A spray boom hangs below each side arm of the drone, and this post carries it. Measure down from the arm's axis.

The arm tube's underside is at 18 mm. A cast socket below it, bored 20.1 mm, opens at 56 mm, and an M4 bolt crosses it at 42 mm. The boom has a plastic socket, 20.1 mm at its floor, running from 242 to 286 mm; that joint is bonded. Contractors swap a damaged boom in the field together with its post, so the upper joint has to slide apart.

The worst load is a nozzle caught in the crop: 50 N sideways at 291 mm, up to 193 mm from the post's axis. Chemical mist reaches every surface. We need 40,000 a year.

The catch bends the post most at the upper socket's mouth: 50 N x 235 mm = 11.8 N m. A 20 x 1 mm tube has a section modulus of 270 mm³, so it sees 44 MPa. 6061-T6 takes that several times over, and a thicker wall would only add mass at the end of the arm.

The same catch twists the post by 50 x 0.193 = 9.7 N m. The cross bolt resists it with about 510 N on each wall, or 127 MPa of bearing pressure, still below yield.

Drawn tube slides into a 20.1 mm bore as it comes, so the part is only sawn, drilled and anodised. It is 266 mm long, which stops it 2 mm short of the arm tube. One 4.1 mm hole crosses it 244 mm from the foot, a close fit on the bolt so that the boom doesn't rattle.

CAD program (CadQuery, mm):

```python
"""Drop post. Its foot lies at z = 0 and z points up; the arm's axis is at z = 286."""

import cadquery as cq

POST_D = 20
POST_WALL = 1
POST_TOP = -20
POST_FOOT = -286
POST_BOLT = -42

d = POST_D
wall = POST_WALL
length = POST_TOP - POST_FOOT
holes = [POST_BOLT - POST_FOOT]
hole_d = 4.1

tube = cq.Workplane("XY").circle(d / 2).circle(d / 2 - wall).extrude(length)
bores = (
    cq.Workplane("XZ")
    .pushPoints([(0, z) for z in holes])
    .circle(hole_d / 2)
    .extrude(d, both=True)
)

result = tube.cut(bores)
```
